- Fastens the front of an ABS equipment cover to the steel floor inside it, with nothing visible from the front.
- Datum: the line through two 4.5 mm holes in the floor, 50 mm apart, on the floor's top.
- Two M4 x 8 button-head screws come up through the 1.5 mm floor.
- The cover's inside face is about 21 mm in front of that line. It bows slightly across and leans forward as it rises.
- The floor's front edge is 10 mm in front of the line.
- An air tank bulges to 13 mm behind the line, higher up; its strap's foot begins 66 mm from the middle.
- Load: 100 N upward, when someone lifts at the cover.
- The cover comes off for service, so the threads are used repeatedly. It moves 4.5 mm back, then straight up past the tank.
- 100 a year.

One face has to match a wall that curves and leans, while the underside sits flat on the floor. Printed in ABS, the block gets that face for nothing. Milling it would take a second set-up, and 100 a year is too few for a mould. ABS also cements to the cover.

The block is 76 mm wide and 14 mm high. Its front face offers over 1,000 mm² of bond, so 100 N shears it with about 0.1 MPa. It reaches 13 mm past each screw and stays well clear of the strap's foot.

Its back lies 7 mm behind the screws' line. That leaves 4.2 mm of plastic beside each 5.6 mm hole, and 6 mm to the tank's bulge. When the cover has moved 4.5 mm back to come off, the block still passes the tank by 1.5 mm, so its back can't go further.

The holes take heat-set M4 inserts, 8 mm long, since threads in plastic would wear with each service. The screws reach 6.5 mm into them. The holes are 5.6 mm wide to suit the usual M4 insert: 5 mm would be about 0.6 mm too narrow, and the insert would squeeze melted plastic out onto the underside. It prints lying on its underside, so the face that meets the floor is flat and needs no support.

The part in FreeCAD (millimetres):

```python
"""Shell block. Cemented inside the front shell; two screws draw it down on the chassis.

The front looks toward -y. The origin lies 121 mm behind the middle of the screws' line and 33.5 mm below the floor's top.
"""

import FreeCAD as App
import Part
from FreeCAD import Vector
import math

SIDES = (-1, 1)
FAR = 400  # reach of a cut that goes right through


def polar(radius, angle, x=0, y=0):
    return x + radius * math.cos(math.radians(angle)), y + radius * math.sin(math.radians(angle))


SKIN, TRIM = 3, 10  # wall of the formed ABS covers, and how far they are formed past their rims
THIN = 1.5
SEAM_Z = 32
UNIT_ROWS = [  # z, half width at the seam, half width at the corners, depth of the front, its bow
    (0, 238, 206, 143, 4),
    (60, 235, 208, 146, 7),
    (120, 223, 207, 149, 13),
    (180, 222, 209, 151, 21),
    (240, 233, 218, 151, 27),
    (300, 235, 219, 149, 30),
]
UNIT_CORNER, SEAM_DRAFT = 24, 3
FLOOR_Z = SEAM_Z + THIN
SHELL_BLOCK, BLOCK_SCREWS = (76, -114, 14), [(s * 25, -121) for s in SIDES]  # width, y of its back, height


def block(x0, x1, y0, y1, z0, z1):
    return Part.makeBox(x1 - x0, y1 - y0, z1 - z0, Vector(x0, y0, z0))


def pierce(shape, points, d):
    """Holes along z, right through."""
    return shape.cut([Part.makeCylinder(d / 2, 2 * FAR, Vector(x, y, -FAR)) for x, y in points])


def arc(centre, p, q):
    """The shorter arc about centre from p to q."""
    middle = (p - centre) + (q - centre)
    middle.normalize()
    return Part.Arc(p, centre + middle * (p - centre).Length, q).toShape()


def flip(p):
    return Vector(-p.x, p.y, p.z)


def unit_plan(z, seam_half, corner_half, deep, bow, inset):
    """Half the unit's plan, from just past the seam to its front."""
    start, inward = Vector(seam_half, TRIM, z), Vector(*polar(1, 180 - SEAM_DRAFT), 0)
    chord = Vector(corner_half, -deep, z) - start
    flank = chord.dot(chord) / (2 * chord.dot(inward))
    centre = start + inward * flank
    radius = (corner_half**2 + bow**2) / (2 * bow)
    front = Vector(0, radius - deep - bow, z)

    # centre of the corner's rounding, which touches the flank and the front from inside
    a, b = flank - UNIT_CORNER, radius - UNIT_CORNER
    way = front - centre
    gap = way.Length
    way.normalize()
    along = (a**2 - b**2 + gap**2) / (2 * gap)
    across = math.sqrt(a**2 - along**2)
    corner = centre + way * along + Vector(way.y, -way.x, 0) * across

    seam_end = Vector(centre.x + math.sqrt((flank - inset)**2 - (TRIM - centre.y)**2), TRIM, z)
    flank_end = centre + (corner - centre) * ((flank - inset) / a)
    front_end = front + (corner - front) * ((radius - inset) / b)
    return Part.Wire([
        Part.LineSegment(flip(seam_end), seam_end).toShape(),
        arc(centre, seam_end, flank_end),
        arc(corner, flank_end, front_end),
        arc(front, front_end, flip(front_end)),
        arc(flip(corner), flip(front_end), flip(flank_end)),
        arc(flip(centre), flip(flank_end), flip(seam_end)),
    ])


def unit_body(inset):
    """The front half of the unit as a solid, facing -y, with waisted sides."""
    plans = [unit_plan(z, seam, corner, deep - bow, bow, inset) for z, seam, corner, deep, bow in UNIT_ROWS]
    return Part.makeLoft(plans, True, False, False, 8)


wide, back, high = SHELL_BLOCK
boss = block(-wide / 2, wide / 2, -FAR, back, FLOOR_Z, FLOOR_Z + high)
boss = boss.common(unit_body(SKIN))
boss = pierce(boss, BLOCK_SCREWS, 5.6)  # for heat-set M4 inserts

result = boss
Part.show(result)
```
